A small ball valve needs a part that holds its ball and two PTFE seats in the body, and lets the coolant through. We build 3,000 valves a year, with one in each.

- All depths run from the body's inlet face, along the flow axis.
- The inlet is threaded parallel Rp1/4 (pitch 1.337 mm) to 15 mm deep. Below that is a plain 11.5 mm bore, down to a flat rim at 16.7 mm.
- The seat chamber inside the rim is 10.7 mm in diameter. Left free, the outer seat stands 0.3 mm proud of the rim. It must finish flush every time, without relying on the fitter's feel.
- A pipe end later enters the same inlet, 7.5 mm deep.
- The seats and the ball have 5 mm bores; the passage here must be no smaller in area.
- Access: through the inlet only, with ordinary hand tools.
- The inlet side is the supply side, and the far seat does the shutting off, so no seal is needed here.
- Coolant: water or 15% glycol, 5 to 40 °C, without rust or released copper or zinc.

The seats must be squeezed by a fixed amount, so this is a threaded ring that stops on the chamber's rim. Its thread is parallel, because a taper could wedge before the nose reached the rim.

The nose is 11.3 mm in diameter, which enters the 11.5 mm bore and overlaps the 10.7 mm chamber by 0.3 mm all round. Tightened to 3 N·m, the thread pushes with roughly 3000/(0.2 x 13.2) = 1,140 N. On 10.4 mm² of rim that is about 110 MPa. The nose is 1.9 mm long against 1.7 mm of plain bore, so the ring's thread never runs into the end of the body's thread.

A hexagon socket goes right through and serves as both key hole and passage. At 5.1 mm across flats it takes a 5 mm key and opens 22.5 mm², against 19.6 mm² in a 5 mm bore.

The length of 5.7 mm gives about two and a half full turns of thread and stays 3.5 mm clear of the pipe end. I turn it from 316 bar for the coolant's sake, then broach the socket.

CAD program (OpenSCAD, mm):

```openscad
// Retainer. Its nose is at z = 0, on the chamber's rim; z rises toward the body's inlet face, at z = 16.7.
// INLET_FACE and SEAT_BACK are measured from the ball's centre, INLET_THREAD and INLET_ROOM from the inlet face.

$fn = 96;

QUARTER_D = 13.157;
BEVEL = 0.4;  // chamfer where a thread ends
INLET_FACE = 22.5;
INLET_THREAD = 15;
INLET_ROOM = 11;  // the retainer leaves room for the longest R1/4 end of ISO 7-1
PLAY = 0.1;  // on the diameter of what slips into a bore
EDGE = 0.3;  // lead-in chamfers
SEAT_BACK = 5.8;
RETAINER_ROOT = 11.3;  // G1/4, cut 0.15 under size to run in the tightest Rp port
KEY_AF = 5;
RETAINER_L = INLET_FACE - INLET_ROOM - SEAT_BACK;
RETAINER_NECK = INLET_FACE - INLET_THREAD - SEAT_BACK + 2 * PLAY;
eps = 0.01;

// Half section of a round feature, from [diameter, length] points.
module section(points) {
    polygon([for (p = points) [p[0] / 2, p[1]]]);
}

RETAINER_OUTLINE = [
    [RETAINER_ROOT, 0],
    [RETAINER_ROOT, RETAINER_NECK],
    [QUARTER_D, RETAINER_NECK + EDGE],
    [QUARTER_D, RETAINER_L - BEVEL / 2],
    [QUARTER_D - BEVEL, RETAINER_L]
];

// Tightened to 3 N m on the chamber's rim; the ball then spreads both seats until they seal in the chamber.
// It lies on the supply side, so the shut ball is pressed onto the other seat, which rests on the solid floor
module retainer() {
    difference() {
        rotate_extrude()
            section(concat([[0, 0]], RETAINER_OUTLINE, [[0, RETAINER_L]]));
        // the socket for the key is also the passage
        translate([0, 0, -eps])
            cylinder(h = RETAINER_L + 2 * eps, r = (KEY_AF + PLAY) / 2 / cos(30), $fn = 6);
    }
}

retainer();
```
